A machine bed's girder stands on levelling feet that sit outside its webs, and each foot needs a stiffener that leads its force into the web. The foot's axis is 115 mm from the web's outer face and pushes up with as much as 60 kN; the stiffener's middle plane stands 45 mm further along the girder, past an M24 nut that must stay open to a spanner. From the web's face, the 20 mm sole plate reaches out 160 mm and the top plate 70 mm, with 190 mm of height between them; 256 are needed a year.

The foot's force bends the sole about the web: 60 kN × 115 mm = 6.9 kN m. The sole alone, 20 mm thick and working over some 230 mm of its length, would see about 450 MPa, which is past yield.

A 15 mm plate of S355 on edge, the full 190 mm high at the web, takes this moment at 6.9 kN m / 90 cm³ = 76 MPa. It is laser-cut flat and welded to sole and web. The sole still carries the force sideways from the foot's axis to the plate's face: 60 kN × 37.5 mm = 2.25 kN m. Over the sole's 160 mm of reach, 20 mm thick, that is 2.25 kN m / 10.7 cm³ = about 210 MPa, the highest stress here, but under the 345 MPa at which S355 of this thickness yields.

It is 150 mm long at the bottom, so it reaches past the foot's axis, and 60 mm at the top. Both ends stop 10 mm inside the plates' edges. The slope between them follows the moment, which falls to nothing at the foot. The toe ends in a 15 mm high nose, since a sharp point would burn away in the weld. With the plate 15 mm thick, 37 mm remain from its face to the foot's axis, enough for a spanner on the 36 mm nut.

The part in CadQuery (millimetres):

```python
"""Girder gusset."""

import cadquery as cq

web_h = 190
rib_t = 15
low, high = 150, 60

result = (
    cq.Workplane("XY")
    .polyline([(0, 0), (low, 0), (low, rib_t), (high, web_h), (0, web_h)])
    .close()
    .extrude(rib_t)
)
```
